- One of a pair that holds a tilting floodlight under a drone's arm, one on each side of the lamp's lug. Datum: the tilt axis; x outward, z up.
- The lamp turns on an M4 bolt. A fibre washer, 9 mm across, presses on the strut's inner face and a disc spring, 12 mm across, on its outer face, with 550 N.
- At its other end the strut is held by two M3 bolts, 114 and 136 mm from the axis, on a line rising inward at 35°.
- A 4 mm pin in the lamp, parallel to the tilt axis and 9.5 mm outward of it when the lamp is level, sticks out through the strut's plane. The strut must stop it at 45° up and 45° down.
- The lamp weighs 0.2 kg, with its middle 95 mm out from the axis.
- Outdoors, with vibration. 50 a year.

Two flat strips can hold the lamp and also end its travel, if the stops are cut into the same outline. So the strut is laser-cut from 3 mm 6061, deburred and anodised, with nothing to bend.

The strip is 10 mm wide. At the nearer bolt the lamp's moment is 0.2 x 9.81 x 0.188 = 0.37 N m; half of that on a section of 48 mm³ is about 4 MPa. The size is there for stiffness and for 3.3 mm of metal beside each 3.4 mm hole.

Round the axis the strip widens to a head of 12 mm radius. A quarter is cut out of it for the pin. The notch's faces are set back by the pin's 2 mm radius, so the pin's centre stops at exactly 45° either way. Inside the notch a full disc of 7 mm radius remains: it seats the whole 12 mm spring and clears the pin by 0.5 mm. The pivot hole is 4.2 mm.

The part in FreeCAD (millimetres):

```python
"""Lamp strut. Drawn flat about the tilt axis: x outward, y up (the brief's z), thickness along z. The stop pin runs in the notch."""

import math
import FreeCAD as App
import Part
from FreeCAD import Vector

M3_CLEAR = 3.4
LAMP_TRAVEL = 90
STRUT_ANGLE = 35
STRUT_HOLES = (114, 136)
STRUT_W = 10
STRUT_T = 3
STRUT_HEAD_R = 12
STOP_PIN_R = 9.5
STOP_PIN_D = 4
PIVOT_HOLE = 4.2


def polar(radius, angle):
    return radius * math.cos(math.radians(angle)), radius * math.sin(math.radians(angle))


STRUT_BOLTS = [polar(reach, 180 - STRUT_ANGLE) for reach in STRUT_HOLES]

origin = Vector(0, 0, 0)
z_axis = Vector(0, 0, 1)

# Arm, drawn along x and turned to its angle
length = STRUT_HOLES[1]
r = STRUT_W / 2
outline = Part.Wire([
    Part.LineSegment(Vector(0, -r, 0), Vector(length, -r, 0)).toShape(),
    Part.Arc(Vector(length, -r, 0), Vector(length + r, 0, 0), Vector(length, r, 0)).toShape(),
    Part.LineSegment(Vector(length, r, 0), Vector(0, r, 0)).toShape(),
    Part.Arc(Vector(0, r, 0), Vector(-r, 0, 0), Vector(0, -r, 0)).toShape(),
])
arm = Part.Face(outline).extrude(Vector(0, 0, STRUT_T))
arm.rotate(origin, z_axis, 180 - STRUT_ANGLE)

head = Part.makeCylinder(STRUT_HEAD_R, STRUT_T)

# Notch for the stop pin
notch = Part.makeBox(15, 15, STRUT_T, Vector(-STOP_PIN_D / 2, STOP_PIN_D / 2 - 15, 0))
notch.rotate(origin, z_axis, LAMP_TRAVEL / 2)

# Hub, with its seam turned into the head
hub = Part.makeCylinder(STOP_PIN_R - STOP_PIN_D / 2 - 0.5, STRUT_T)
hub.rotate(origin, z_axis, 180)

strut = arm.fuse(head).removeSplitter()
strut = strut.cut(notch).fuse(hub).removeSplitter()

strut = strut.cut(Part.makeCylinder(PIVOT_HOLE / 2, STRUT_T))
for x, y in STRUT_BOLTS:
    strut = strut.cut(Part.makeCylinder(M3_CLEAR / 2, STRUT_T, Vector(x, y, 0)))

result = strut.removeSplitter()
Part.show(result)
```
